The steered drive unit of an automatic stacker is built on the bench and bolted in whole. This part joins its slewing ring and its steering gearmotor to the chassis. The datum is the steering axis, x rearward.

- Chassis seats: 25 wide, centred on y = ±164.5, with M12 threads at x = -135, -40 and 55. Walls stand at y = ±177, and a bulkhead at x = -165.
- Slewing ring, underneath: bore 152, eight M8 threads on a 174 circle, the first 22.5° from x. The traction motor, 144 across its corners, passes up through it.
- Steering gearmotor, on top: 44 mm centring nose at (-126.4, -106.1), four M5 screws on a 70 circle, 45° from x. Its pinion meshes with a gear on the steering axis, 165 between centres; the mesh must be adjustable.
- Load: 6 kN upward from the wheel.
- Room rearward: x = 140.
- 1,000 a year.

Gear mesh depends on the distance between ring and gearmotor, so both sit on one plate and their seat and bolt circles are cut in one set-up. The outline is laser-cut from 20 mm S355, 283 x 352, with 1 mm to each wall and 2 to the bulkhead.

The weakest section runs through the 152 bore, where 131 mm of width remain. Even with all the load taken at the middle, 3,000 N x 164.5 / (131 x 20²/6) = 57 MPa.

The gearmotor's nose fits a 44.04 seat with a lead-in on top. The ring is not centred in the plate: its M8 screws pass through 9 mm holes, so it can be shifted by 0.5 to set the mesh and then clamped. The gearmotor's M5 holes are threaded in the plate.

Six 13.5 holes take the M12 screws. The front corners have a radius of 5, the rear ones 50.

The model, in OpenSCAD:

```openscad
// Drive plate.

$fn = 96;

SIDES = [-1, 1];  // the sides at -y and +y
FRONT_T = 20;
PARTITION_Y = 177;
STEER_X = 185;
MODULE = 2.5;
GEAR_TEETH = 110;
PINION_TEETH = 22;
RING_BORE = 152;
INNER_BOLT_R = 87;
DRIVE_PLATE_T = 20;
DRIVE_SEAT_W = 25;
DRIVE_BOLT_X = [50, 145, 240];
DRIVE_BOLT_Y = PARTITION_Y - DRIVE_SEAT_W / 2;
PINION_ANGLE = 220;
GEAR_CENTRES = MODULE * (GEAR_TEETH + PINION_TEETH) / 2;
PINION_AT = GEAR_CENTRES * [cos(PINION_ANGLE), sin(PINION_ANGLE)];
NOSE_D = 44;
NOSE_PLAY = 0.04;
REDUCER_BOLT_R = 35;
LEAD_IN = 0.5;
CLEAR_8 = 9;  // ISO 273
CLEAR_12 = 13.5;
eps = 0.01;

// Points on a pitch circle.
function ring(r, count, start = 0, at = [0, 0]) =
    [for (k = [0 : count - 1]) at + r * [cos(start + k * 360 / count), sin(start + k * 360 / count)]];

// A hole through the plate at each point.
module bore(d, points = [[0, 0]]) {
    for (p = points)
        translate([p[0], p[1], -eps])
            cylinder(d = d, h = DRIVE_PLATE_T + 2 * eps);
}

// A bore that fits, with a lead-in at its upper mouth.
module seat(d, points = [[0, 0]]) {
    bore(d, points);
    for (p = points)
        translate([p[0], p[1], DRIVE_PLATE_T - LEAD_IN * 2])
            cylinder(r1 = d / 2 - LEAD_IN, r2 = d / 2 + LEAD_IN + eps, h = 2 * LEAD_IN + eps);
}

INNER_BOLTS = ring(INNER_BOLT_R, 8, 22.5);

w = PARTITION_Y - 1;
front = FRONT_T + 2 - STEER_X;
back = 120;
FRONT_R = 5;
BACK_R = 50;

module outline() {
    hull()
        for (s = SIDES) {
            translate([front + FRONT_R, s * (w - FRONT_R)])
                circle(FRONT_R);
            translate([back - BACK_R, s * (w - BACK_R)])
                circle(BACK_R, $fn = 192);
        }
}

difference() {
    linear_extrude(DRIVE_PLATE_T)
        outline();
    bore(RING_BORE, $fn = 192);
    seat(NOSE_D + NOSE_PLAY, [PINION_AT]);
    bore(CLEAR_8, INNER_BOLTS);
    bore(CLEAR_12, [for (x = DRIVE_BOLT_X, s = SIDES) [x - STEER_X, s * DRIVE_BOLT_Y]]);
    bore(5, ring(REDUCER_BOLT_R, 4, 45, PINION_AT));
}
```
